The wearer of an electronic prosthetic knee changes its battery daily, by hand, and this part closes the compartment. The opening is in the flat top of a plastic housing: 29 × 8 mm, with one front corner, the right one as seen from the front, cut off by 3.8 mm at 45°. The battery's top lies 3 mm below that surface and must be held down on sprung contacts. Round the opening is a land about 56 mm wide and 23 mm deep, rounded at its front corners; it includes the flush edges of the housing's lid and of the rubber kneeling pad. The opening lies midway across it, 6.4 mm from its rear edge. Rain, sweat and brief immersion to 0.5 m must stay out, from -5 to 45 °C. The yearly need is 1,500.

A hard lid would need a latch and a separate seal. Moulded EPDM is both at once: it stands weather and sweat, and is soft enough to be pushed into place by hand.

The plug follows the opening's outline, cut corner included, but is about 0.4 mm larger all round, so it seals by its own squeeze. It is 3 mm long and thus ends on the battery, which it presses onto the contacts. A 0.8 mm chamfer starts it into the opening.

Above it a plate, 48 × 20.5 mm and 2.5 mm thick, covers the joint. Its sides slope 15° so that clothing slides over, and its front corners are rounded 17 mm to stay on the land. Two tabs, 9 mm long and 2 mm high, stand near the rear edge for fingernails. The sealing under water is still to be tested.

CAD program (CadQuery, mm):

```python
"""Battery cap, in its place on the leg: z = 213 is the flat top round the opening, y = -23.5 the land's rear edge, and -y is forward."""

import cadquery as cq

WEB_FRONT = -23.5
PAD_ROWS = [(138, 28, -38.5, 2), (150, 28, -42.5, 2.3), (168, 28, -46.5, 2.7), (190, 28, -48, 2.8), (216, 28, -46.5, 2.8)]
PAD_TOP = 213
LID_T = 1.5
LID_Y = WEB_FRONT - LID_T
POST_H = 4
BOARD_T = 1
BOARD_Y = LID_Y - POST_H
CELL_W, CELL_T, CELL_L, CELL_FOOT, CELL_KEY, MOUTH_PLAY = 28, 7, 36, 174, 3.5, 0.5  # a cut corner lets the battery in one way only
CELL_Y = BOARD_Y - BOARD_T - 0.4 - CELL_T / 2
BATTERY_CAP_T, TAB_X = 2.5, 13


def cell_block(z, height, more):
    x, y = CELL_W / 2, CELL_T / 2
    return (
        cq.Workplane("XY", origin=(0, CELL_Y, z))
        .polyline([(-x, -y), (x - CELL_KEY, -y), (x, -y + CELL_KEY), (x, y), (-x, y)])
        .close()
        .offset2D(more, "intersection")
        .extrude(height)
        .edges("|Z")
        .fillet(1 + more)
    )


half, front = PAD_ROWS[0][1] - 4, PAD_ROWS[-1][2] + 1.5
rear = WEB_FRONT - 1
plate = (
    cq.Sketch()
    .push([(0, (rear + front) / 2)])
    .rect(2 * half, rear - front)
    .reset()
    .vertices("<Y")
    .fillet(17)
)
cap = cq.Workplane("XY", origin=(0, 0, PAD_TOP)).placeSketch(plate).extrude(BATTERY_CAP_T, taper=15)

# the plug seals the mouth and holds the battery on its contacts
plug = cell_block(PAD_TOP, CELL_FOOT + CELL_L - PAD_TOP, MOUTH_PLAY + 0.4).faces("<Z").edges().chamfer(0.8)

# lift tabs
tabs = (
    cq.Workplane("XY", origin=(0, 0, PAD_TOP + BATTERY_CAP_T))
    .pushPoints([(-TAB_X, WEB_FRONT - 5), (TAB_X, WEB_FRONT - 5)])
    .slot2D(9, 2.5)
    .extrude(2, taper=5)
)

result = cap.union(plug).union(tabs)
```
